A drone's tubular arm folds down 83.7° at a joint. This part is the outer half of that joint.

- Datum: the tube's axis at the butt face between the halves; distances run outward.
- The inner half is a fork with a 16 mm gap. Its 8 mm pin lies level, 18 mm below the axis at the butt face, and its noses have 8.6 mm radius.
- A union sleeve slides over this part. Its bore is 57.8 mm and its lip's 52.3 mm. The lip pulls inward from 17 mm, and runs back 34.5 mm to unlock.
- A 7.6 mm wide spring leaf that locks the sleeve lies 24.6 mm above the axis, on an M3 screw at 61.25 mm.
- The carbon tube, 45 × 41 mm, starts at 66 mm, with 5 mm pins at 90 mm, top and bottom.
- Leads need a 28 mm passage, centred 6 mm above the axis.
- Thrust is 486 N upward, 606 mm out.
- Outdoor use; 480 a year.

Most faces are round about the tube's axis, so the part is turned first. Tongue, knuckle and catch slot are then milled. Thrust puts 486 × 0.606 = 294 N m on the joint, and the small eye round the pin takes several kilonewtons, so I choose 7075-T6.

The tongue is 15.8 mm wide, 0.2 mm less than the fork's gap. Its nose has the fork's 8.6 mm radius, and pockets beside it let the fork's noses swing.

A 57.4 mm collar gives the sleeve's lip a shoulder at 17 mm and still passes through the sleeve. Behind it the body is 52 mm, so the lip slides back freely.

The tube's socket is 45.2 mm wide and 38 mm deep, which leaves a glue gap and a 3.4 mm wall. At the pin holes 251 N m gives about 50 MPa, even without the tube's help. The passage for the leads has a 1 mm chamfer at the butt face, so folding does not cut them there. The leads also slide over its outer mouth, at 16 mm, each time the arm folds, and a square edge would chafe them. So that edge has a chamfer too, of 0.4 mm: the top of the passage lies only 0.5 mm inside the 41 mm bore, and a larger chamfer would reach the bore's wall.

The model, in CadQuery:

```python
"""Hinge arm. The tongue on the outer tube, with the collar that the sleeve pulls on and the slot for the catch."""

from math import cos, radians, sin, sqrt
import cadquery as cq

TUBE_BORE = 41
SOCKET_D = 45.2
SOCKET_DEPTH = 38
LEAD_IN = 0.5
FITTED = 5.1  # close holes for the 5 mm pins that clock the tube; the joint is bonded in a jig that holds the rotor axes upright
PIN_DROP = 18
PIN_BORE = 8.07
KNUCKLE_R = 8.6
KNUCKLE_TOP = 7
KNUCKLE_ROOM = 11.5
TONGUE_W = 15.8
POCKET_R = 3
POCKET_TOP = KNUCKLE_R + 0.4 + POCKET_R - PIN_DROP  # the pocket's corner begins above the sweep of the fork's nose
LEADWAY_D, LEADWAY_RISE, LEADWAY_MOUTH = 28, 6, 1
LEADWAY_EXIT = 0.4  # the outer mouth's chamfer stays just inside the 41 mm bore
SLEEVE_LIP = 17
SLEEVE_BACK = 24
SLEEVE_D = 66
SLEEVE_TRAVEL = 34.5
NOTCH_DEPTH = 2
HINGE_ARM_D = 52
KNUCKLE_D = 57.4
HINGE_WEB = 16
HINGE_TO = 104
TUBE_PINS = (-45, 90)
SPOT_D = 9
SPOT_DEPTH = 0.5
CATCH_TAIL = 4.5
CATCH_SLOT_W = 8
CATCH_FLOOR = 24.6
CATCH_Z = SLEEVE_BACK + SLEEVE_TRAVEL + 5.5 / 2
CATCH_SLOT = (SLEEVE_BACK - NOTCH_DEPTH, CATCH_Z + CATCH_TAIL - 3)
c = LEAD_IN
HINGE_ARM_BACK = [(HINGE_ARM_D / 2 - 1, HINGE_TO), (HINGE_ARM_D / 2, HINGE_TO - 1), (HINGE_ARM_D / 2, SLEEVE_LIP), (KNUCKLE_D / 2, SLEEVE_LIP)]
HINGE_ARM_BORE = [(SOCKET_D / 2 + c, HINGE_TO), (SOCKET_D / 2, HINGE_TO - c), (SOCKET_D / 2, HINGE_TO - SOCKET_DEPTH), (TUBE_BORE / 2, HINGE_TO - SOCKET_DEPTH),
                  (TUBE_BORE / 2, HINGE_WEB), (0, HINGE_WEB)]


def turned(outline, origin=(0, 0, 0)):
    """An outline (radius, z), revolved about z."""
    return cq.Workplane("XZ", origin=origin).polyline(outline).close().revolve(360, (0, 0, 0), (0, 1, 0))


def pin_seats(pins_z, outside):
    """A hole along y through both walls of a socket, with a spot face at each end."""
    seats = cq.Workplane("XZ", origin=(0, 0, pins_z)).circle(FITTED / 2).extrude(outside / 2 + 1, both=True)
    for side in (1, -1):
        spot = (
            cq.Workplane("XZ", origin=(0, side * (outside / 2 - SPOT_DEPTH), pins_z))
            .circle(SPOT_D / 2)
            .extrude(-side * 2 * SPOT_DEPTH)
        )
        seats = seats.union(spot)
    return seats


def knuckle_line():
    """A knuckle from the side, (toward its mate, up from the pin): three points of its round nose, and the tangent on which it runs out."""
    heel = (KNUCKLE_R * cos(radians(-55)), KNUCKLE_R * sin(radians(-55)))
    runout = (heel[0] + 10 * cos(radians(-145)), heel[1] + 10 * sin(radians(-145)))
    return [(sqrt(KNUCKLE_R ** 2 - KNUCKLE_TOP ** 2), KNUCKLE_TOP), (KNUCKLE_R, 0), heel, runout]


def knuckle_waste():
    """What is milled off round a knuckle that points toward -z."""
    line, far = knuckle_line(), 2 * KNUCKLE_R
    return (
        cq.Workplane(cq.Plane(origin=(0, -PIN_DROP, 0), xDir=(0, 0, -1), normal=(1, 0, 0)))
        .moveTo(*line[0])
        .threePointArc(line[1], line[2])
        .lineTo(*line[3])
        .lineTo(line[3][0], -far)
        .lineTo(far, -far)
        .lineTo(far, far)
        .lineTo(line[0][0], far)
        .close()
        .extrude(KNUCKLE_D, both=True)
    )


def leadway():
    """The way for the leads, with a chamfer at each mouth."""
    r = LEADWAY_D / 2
    way = cq.Workplane("XY", origin=(0, LEADWAY_RISE, 0)).circle(r).extrude(SOCKET_DEPTH - 10, both=True)
    for z, mouth in ((0, LEADWAY_MOUTH), (HINGE_WEB, LEADWAY_EXIT)):
        outline = [(0, z - mouth), (r, z - mouth), (r + mouth, z), (r, z + mouth), (0, z + mouth)]
        way = way.union(turned(outline, (0, LEADWAY_RISE, 0)))
    return way


arm = turned([*HINGE_ARM_BACK, (KNUCKLE_D / 2, -KNUCKLE_R), (0, -KNUCKLE_R), *HINGE_ARM_BORE[::-1]])

# below z = 0 only the tongue stays
tongue = (
    cq.Workplane("XY")
    .center(0, KNUCKLE_TOP - PIN_DROP - SLEEVE_D / 2)
    .rect(TONGUE_W, SLEEVE_D)
    .extrude(-SLEEVE_D)
)
arm = arm.cut(cq.Workplane("XY").circle(SLEEVE_D / 2).extrude(-SLEEVE_D).cut(tongue))

# pockets on both sides of the tongue
pocket_x = TONGUE_W / 2 + SLEEVE_D / 4
pockets = (
    cq.Workplane("XY")
    .pushPoints([(side * pocket_x, POCKET_TOP - SLEEVE_D / 4) for side in (1, -1)])
    .rect(SLEEVE_D / 2, SLEEVE_D / 2)
    .extrude(KNUCKLE_ROOM)
    .edges("|Z")
    .fillet(POCKET_R)
)
arm = arm.cut(pockets).cut(knuckle_waste())

# the hinge pin's bore, the seats of the tube's pins, and the way for the leads
hinge_pin = cq.Workplane("YZ", origin=(0, -PIN_DROP, 0)).circle(PIN_BORE / 2).extrude(KNUCKLE_D, both=True)
arm = arm.cut(hinge_pin).cut(pin_seats(TUBE_PINS[1], HINGE_ARM_D)).cut(leadway())

# the catch's slot, and its thread, drawn at the major diameter
catch_slot = (
    cq.Workplane(cq.Plane(origin=(0, CATCH_FLOOR, sum(CATCH_SLOT) / 2), xDir=(0, 0, 1), normal=(0, 1, 0)))
    .slot2D(CATCH_SLOT[1] - CATCH_SLOT[0] + CATCH_SLOT_W, CATCH_SLOT_W)
    .extrude(HINGE_ARM_D / 2 - CATCH_FLOOR + 1)
)
catch_thread = (
    cq.Workplane("XZ", origin=(0, CATCH_FLOOR, CATCH_Z))
    .circle(3 / 2)
    .extrude(CATCH_FLOOR - TUBE_BORE / 2 + 1)
)
arm = arm.cut(catch_slot).cut(catch_thread)

result = arm
```
